Please draw the cover for the back end of an electronics case on a vacuum pump. During assembly a fitter reaches in through this end to guide a cable, then closes it. Nothing is mounted on the cover.

The case is an aluminium extrusion, 50 mm wide and 137 mm high, with shallow dips 1.5 mm deep along its top and bottom. From the middle of the lower edge, its M2.5 threads lie 21 mm to either side, at heights of 4 and 133 mm. They are 10 mm deep. The front panel takes M2.5 × 16 countersunk screws, and I don't want a second length on the bench.

The cover should look like the anodised case and be connected to it electrically. It stands in a laboratory or workshop at 5 to 40 °C. We need 1,500 a year.

With no load on this cover, the screw decides its thickness. A 16 mm screw in a thread 10 mm deep needs at least 6 mm of plate, or it bottoms before it clamps. I take 8 mm: the screw then holds in 8 mm of thread, and 2 mm remain in the hole.

The outline is a plain rectangle of 50 × 137 mm. It covers the dips in the case as well, so it needs no contour milling to follow them.

The four holes are 2.9 mm with a 90° countersink of 5.7 mm, which puts the heads just below the surface. They lie 4 mm from the edges, as the case demands, and 1.15 mm of metal remains outside each countersink.

Milled from 6061 and anodised, it matches the case. The anodised layer insulates, so the screw seats and the threads in the case are kept bare and the screws make the electrical connection.

CAD program (build123d, mm):

```python
"""Rear plate. Its outer face is z = 0."""

from build123d import *

CLEAR = {2.5: 2.9, 3: 3.4, 4: 4.5, 5: 5.5}  # clearance holes
BOX_W = 50
BOX_H = 137
PLATE_T = 8
PLATE_SINK = 5.7
PLATE_SCREWS = [(side * (BOX_W / 2 - 4), z) for side in (-1, 1) for z in (4, BOX_H - 4)]

with BuildPart() as p:
    Box(BOX_W, BOX_H, PLATE_T, align=(Align.CENTER, Align.MIN, Align.MAX))
    with Locations(*PLATE_SCREWS):
        CounterSinkHole(CLEAR[2.5] / 2, PLATE_SINK / 2, counter_sink_angle=90)

result = p.part
```
